In a shrink tunnel, air is heated in a pan under the mesh belt. This part covers half the pan: it lets hot air up to the packs and used air back down to the blower.

- Positions are from the blower's axis, x along the belt.
- The pan is 1430 mm long and takes two of these end to end. Its side lips run from y ±178 to ±214 mm, with M4 nuts at x 0 and ±330, y ±185.
- Heater legs cross the pan at x ±127 to ±317, every 38 mm, with fins of 28 mm diameter. From the innermost leg outward, bare bends join them in pairs, at y -162 to -174 mm. Film scraps that fall through should miss the fins.
- A return funnel is fixed underneath: mouth 190 mm, flat rim out to 220 mm, throat 124 mm. Keep larger scraps out of it.
- Blow upward at about 8 m/s with an estimated 450 m³/h.
- The air is at 165 °C, with hotter heaters just below. 600 a year.

The air needs 0.125 m³/s / 8 m/s = 0.0156 m² of jets. I use 192 holes of 10 mm, or 0.0151 m², in two fields beside the blower. Each field has six rows across the belt at 38 mm pitch. They lie over the 10 mm gaps between the fins, and the last row just outside the outer leg, so a scrap that drops through them falls past the heaters. Along each row the holes' pitch is 20 mm: the last ones lie at y ±150 mm and clear the heaters' bare bends by 7 mm. At 22 mm, six holes at y -165 mm, x ±146, ±222 and ±298, would lie over the bends, where a scrap would land and could burn.

The return is a screen of 145 square holes, 10 mm wide with 3 mm webs, all inside the funnel's mouth. Its 14,500 mm² exceeds the throat's 12,100 mm², so the screen isn't the narrowest place.

The sheet is 713 x 384 mm and laps each lip by 14 mm. Two decks leave 2 mm between them, more than the 713 x 0.000012 x 140 = 1.2 mm that they grow. The 5.5 mm holes let them move round M4 screws.

It carries only the light funnel, so 0.8 mm is enough. DX51D with an aluminium coat stands the heat that would spoil paint, and is simply laser cut.

The model, in CadQuery:

```python
"""Deck. Air rises through two fields of jets, which lie over the gaps between the heaters' legs, and returns through the screen between them"""

import math
import cadquery as cq

SIDES = (-1, 1)
LINER = 0.8
CLEAR = {3: 3.4, 4: 4.5, 5: 5.5, 6: 6.6, 8: 9, 12: 13}
DECK_L, DECK_W = 713, 384
DECK_SCREWS = [(x, s * 185) for x in (-330, 0, 330) for s in SIDES]
JET_D, JET_PITCH, JET_ROWS = 10, 20, 16
SCREEN_HOLE, SCREEN_PITCH = 10, 13
FUNNEL_MOUTH = 190
BANK_OFFSET = 222
HEATER_SPAN = 38
HEATER_PITCH = 2 * HEATER_SPAN
BANK_BUSHES = [(k * HEATER_PITCH + s * HEATER_SPAN / 2, 0) for k in (-1, 0, 1) for s in SIDES]

reach = FUNNEL_MOUTH / 2 - SCREEN_HOLE * 0.7
screen = [(i * SCREEN_PITCH, j * SCREEN_PITCH) for i in range(-7, 8) for j in range(-7, 8) if math.hypot(i, j) * SCREEN_PITCH < reach]
jets = [
    (s * (BANK_OFFSET + HEATER_SPAN / 2) + x, (j - (JET_ROWS - 1) / 2) * JET_PITCH)
    for s in SIDES
    for x, _ in BANK_BUSHES
    for j in range(JET_ROWS)
]

deck = (
    cq.Workplane("XY")
    .rect(DECK_L, DECK_W)
    .pushPoints(jets)
    .circle(JET_D / 2)
    .pushPoints(screen)
    .rect(SCREEN_HOLE, SCREEN_HOLE)
    .pushPoints(DECK_SCREWS)
    .circle(CLEAR[5] / 2)
    .extrude(LINER)
    .edges("|Z and (<X or >X)")
    .fillet(3)
)

result = deck
```
